Two axes of a desktop router have a stepper bolted outside the frame. This part joins the motor's face to the outer side of a frame bar.

From the motor's axis:
- The motor is 42.3 mm square, with a round pilot 22 mm across and 2 mm high, and four M3 holes on a 31 mm square, 4.5 mm deep. M3 x 6 screws come from the frame's side.
- The bar is parallel to one side of the motor and covers the strip from 20 to 40 mm away. Its slot for M5 nuts is at 30 mm. On one axis the bench is at 40 mm.
- Two M5 screws with 10 mm washers hold it to the slot.
- Thrust along the axis is 120 N either way at stall.
- The motor must be able to shift along the slot.
- 10,000 a year, indoors, no rust.

A flat plate does the whole job, so a stamping in S235 steel with zinc plating will do.

Thickness comes from the thrust. When the motor pushes away from the bar, the plate bends at the M5 holes with 120 x 30 = 3,600 N mm. Across 42 mm less two 5.5 mm holes, at 2 mm thick, that is 174 MPa against a yield of 235. At 1.5 mm it would be 310 and the plate would stay bent. Two millimetres also suits the screws: an M3 x 6 goes 4 mm into the 4.5 mm holes. The pilot ends flush with the far side.

The plate is 42 x 60 mm. It reaches 39 mm from the axis, so it covers the bar and stays clear of the bench. A 22.3 mm hole centres the motor on its pilot, and the two M5 holes are 27 mm apart on the slot's line.

CAD program (CadQuery, mm):

```python
"""Motor plate."""

import cadquery as cq

BAR = 20
M3_CLEAR = 3.4
M5_CLEAR = 5.5
AXIS_H = 20
STEPPER_HOLES = 31
PLATE_W = 42
PLATE_L = 60
PLATE_T = 2
PLATE_CORNER = 2
PLATE_HOLES = 27
PLATE_PILOT = 22.3
PLATE_REACH = AXIS_H + BAR / 2  # from the motor's axis to the slot

plate = (
    cq.Workplane("XY")
    .center(0, (PLATE_L - PLATE_W) / 2)
    .rect(PLATE_W, PLATE_L)
    .extrude(PLATE_T)
    .edges("|Z")
    .fillet(PLATE_CORNER)
)

holes = (
    cq.Workplane("XY")
    .circle(PLATE_PILOT / 2)  # NEMA 17 face
    .rarray(STEPPER_HOLES, STEPPER_HOLES, 2, 2)
    .circle(M3_CLEAR / 2)
    .pushPoints([(-PLATE_HOLES / 2, PLATE_REACH), (PLATE_HOLES / 2, PLATE_REACH)])
    .circle(M5_CLEAR / 2)
    .extrude(PLATE_T)
)

result = plate.cut(holes)
```
